One of two links that guide a toy robot's pen, this one runs from an elbow to the pen's axis, 111.3 mm away, and turns freely at the elbow. Heights are from the elbow disc's upper face: a 7 mm post ends at 4.2 mm under a fixed cap 10 mm across and 1.6 mm thick, and at the pen a sleeve comes up from a shoulder at 0.05 mm with a 13.2 mm spigot ending at 5.65 mm, which has two opposite barbs 0.4 mm proud, 4.5 mm wide and 1.2 mm high at its top. A pen cap sits at 5.65 mm and locks by a 22° turn, clockwise from above, with two hooks, 6.75 to 9.05 mm from the pen's axis and 58° long, that grip 1.5 mm below it. Each hook has a pip 0.22 mm proud on its outside, 40° from its leading end. Children lift the robot here with up to 5.1 N; we make 100,000 a year.

Lifting by the pen sets the bar's section. It is 10 × 5.6 mm, grooved 2 mm deep from below, which thins the ABS moulding's core to about 3.7 mm. That is still thick, so it cools slowly and may sink; deeper grooves would let the arm twist and sag. Beside the elbow, 5.1 N × 103 mm over about 29 mm³ gives 18 MPa, under half of what ABS bears.

The elbow's bore is 7.15 mm. A recess takes the cap and leaves 4.1 mm of height under it, so the link has 0.1 mm of end play and turns without rocking much.

The pen end is a ring 21.2 mm across, which leaves about 1.1 mm outside the slots for the hooks. Each slot is 62° long, so a whole hook drops in. Its toe then turns under a 1.5 mm plate with an 8° ramp, while its pip clicks past a small bead in the slot's wall.

The sleeve's barbs rise through two channels and snap into pockets in the ring's top. Four crush ribs hold the spigot without play.

CAD program (CadQuery, mm):

```python
"""Upper forearm. The left forearm. Its ring holds the sleeve and has the two slots of the cap's bayonet.

The origin is on the elbow's axis at the link's middle height, 2.85 mm above the elbow disc's upper face; the pen lies toward +x.
The curved arm is the link that ends in the elbow disc; its middle is 2.8 mm below that face.
"""

import math
import cadquery as cq

DRAFT = 0.6  # degrees, on posts, ribs and bores
FOREARM = 111.3
LINK_W = 10
LINK_T = 5.6
LINK_EDGE = 2.5
EYE_EDGE = 0.5
GROOVE = 2  # depth of the links' grooves; deeper ones would let the arm twist and sag
RAMP = 8  # degrees; the bayonets draw tight on ramps that lock themselves
ELBOW_PLAY = 0.15
END_PLAY = 0.05
ELBOW_D = 15.7
JOURNAL_D = 7
ELBOW_CAP_D = 10
ELBOW_CAP_T = 1.6
RING_D, RING_PLATE = 21.2, 1.5
RING_SLOT, SLOT_R = (6, 68), 9.4  # the upper ring's slots: degrees from the forearm's line, and outer radius
SPIGOT_D = 13.2
SLEEVE_BARB, SLEEVE_BARB_TURN = (0.4, 4.5, 1.2), 115  # depth, width and height, and degrees from the forearm's line
HOOK_R = (6.75, 9.05)
LEG_SPAN = 36
CAP_TWIST = 22
CAP_TURN = RING_SLOT[0] + 2  # locked, its legs stand just short of the slots' ends
CRUSH = 0.2
ORIGIN, Z_AXIS = (0, 0, 0), (0, 0, 1)


def lean(height, angle=DRAFT):
    return abs(height) * math.tan(math.radians(angle))


def polar(r, angle):
    return (r * math.cos(math.radians(angle)), r * math.sin(math.radians(angle)))


def posts(places, root, tip, d, draft=DRAFT):
    """Round posts or cored holes, d across at the tip and wider by their draft toward the root."""
    radii = (d / 2 + lean(tip - root, draft), d / 2)
    cone = cq.Solid.makeCone(*(radii if tip > root else radii[::-1]), abs(tip - root))
    return (
        cq.Workplane("XY", origin=(0, 0, min(root, tip)))
        .pushPoints(places)
        .eachpoint(lambda place: cone.moved(place), useLocalCoordinates=True)
    )


def crush_ribs(at, d, angles, mouth, end):
    """Ribs along a bore, which a pin of diameter d crushes; each starts with a lead-in."""
    places = [(at[0] + x, at[1] + y) for x, y in (polar((d - CRUSH) / 2 + 0.6, angle) for angle in angles)]
    way = math.copysign(1, end - mouth)
    ribs = posts(places, end, mouth + way, 1.2, draft=0.1)
    lead_ins = posts(places, mouth + way, mouth + way * 0.4, 0.7, draft=22)
    return ribs, lead_ins


def slab(centre, size, root, tip, angle=0):
    """A rib or a cored pocket, of that size at the tip and wider by its draft toward the root."""
    grow = 2 * lean(tip - root)
    return (
        cq.Workplane("XY", origin=(*centre, root))
        .transformed(rotate=(0, 0, angle))
        .rect(size[0] + grow, size[1] + grow)
        .workplane(offset=tip - root)
        .rect(*size)
        .loft(ruled=True)
    )


LAP = LINK_T + END_PLAY  # a forearm lies this far above or below its curved arm
CAP_SEAT = LAP + LINK_T / 2 - ELBOW_CAP_T + 0.1 + END_PLAY  # the end of an elbow's post, on which its cap seats, from the curved arm's middle


def link_bar(start, end):
    """A bar with rounded edges along x."""
    return (
        cq.Workplane("YZ", origin=(start, 0, 0))
        .rect(LINK_W, LINK_T)
        .extrude(end - start)
        .edges("|X")
        .fillet(LINK_EDGE)
    )


def link_grooves(start, end):
    """Two grooves that core a bar out from below, and leave a rib between them."""
    depth = GROOVE + 0.5
    profile = (
        cq.Sketch()
        .push([(side * 1.5, -LINK_T / 2 - 0.5 + depth / 2) for side in (-1, 1)])
        .trapezoid(1.8, depth, 88)
    )
    return cq.Workplane("YZ", origin=(start, 0, 0)).placeSketch(profile).extrude(end - start)


def link_eye(d):
    """A round end of a link, drafted both ways from the link's middle plane. Its top edge is rounded."""
    h = LINK_T / 2
    return (
        cq.Workplane("YZ")
        .polyline([(0, -h), (d / 2 - lean(h, 1), -h), (d / 2, 0), (d / 2 - lean(h, 1), h), (0, h)])
        .close()
        .revolve(360, (0, 0, 0), (0, 1, 0))
        .faces(">Z")
        .edges()
        .fillet(EYE_EDGE)
    )


def forearm():
    """The bar and its elbow eye; the cap's recess is on the side away from the curved arm."""
    face, recess = -LINK_T / 2, CAP_SEAT - LAP - END_PLAY
    return (
        link_bar(5, FOREARM - 7.5)
        .cut(link_grooves(ELBOW_D / 2 + 0.2, FOREARM - RING_D / 2 - 0.2))
        .union(link_eye(ELBOW_D))
        .cut(posts([(0, 0)], face, recess, JOURNAL_D + ELBOW_PLAY))
        .cut(posts([(0, 0)], -face, recess, ELBOW_CAP_D + 0.3))
        .cut(posts([(0, 0)], face, face + 0.4, JOURNAL_D + ELBOW_PLAY, 45))
    )


def sector(below, above, start, end):
    """Room beside the pen's bore, between two angles."""
    return (
        cq.Workplane("XZ")
        .polyline([
            (0.5, below),
            (SLOT_R + lean(LINK_T / 2 - below), below),
            (SLOT_R + lean(LINK_T / 2 - above), above),
            (0.5, above),
        ])
        .close()
        .revolve(end - start, (0, 0, 0), (0, 1, 0))
        .rotate(ORIGIN, Z_AXIS, start)
    )


top, ring, (depth, width, height) = LINK_T / 2, (FOREARM, 0), SLEEVE_BARB

# the bayonet's ramp, rising along y, turned about z
above_ramp = (
    cq.Workplane("XY")
    .box(60, 60, 20, centered=(True, True, False))
    .rotate(ORIGIN, (1, 0, 0), RAMP)
    .rotate(ORIGIN, Z_AXIS, CAP_TURN)
    .translate((0, 0, top - RING_PLATE))
)
bead = (
    cq.Workplane("XY")
    .box(SLOT_R - 0.1, 0.6, 0.6, centered=(False, True, True))
    .rotate(ORIGIN, (1, 0, 0), 45)
    .rotate(ORIGIN, Z_AXIS, RING_SLOT[0])
    .translate((0, 0, top - RING_PLATE))
)
# the toe runs on under the plate, whose edge is the leg's stop; a bead in the wall is the detent
keyhole = (
    sector(-top, top - 0.8, CAP_TURN - CAP_TWIST - 4, RING_SLOT[0] + 10)
    .cut(above_ramp)
    .union(sector(-top, top, *RING_SLOT))
    .union(bead)
    .cut(posts([polar(HOOK_R[1] + 0.6, CAP_TURN + LEG_SPAN / 2 + 3.5)], top, -top, 1, 0.1))
)

link = (
    forearm()
    .union(link_eye(RING_D).translate((*ring, 0)))
    .cut(posts([ring], -top, top, SPIGOT_D + 0.05))
)
for turn in (0, 180):
    link = link.cut(keyhole.rotate(ORIGIN, Z_AXIS, turn).translate((*ring, 0)))
# the sleeve's barbs come up two channels and snap into two pockets; four ribs hold it without play
for mouth, floor in ((-top, top - height - 1.2), (top, top - height)):
    link = link.cut(slab(ring, (SPIGOT_D + 2 * depth + 0.2, width + 0.3), mouth, floor, SLEEVE_BARB_TURN))
rib_angles = [SLEEVE_BARB_TURN + turn + side * 35 for turn in (0, 180) for side in (-1, 1)]
for ribs in crush_ribs(ring, SPIGOT_D, rib_angles, -top, top):
    link = link.union(ribs)

result = link
```
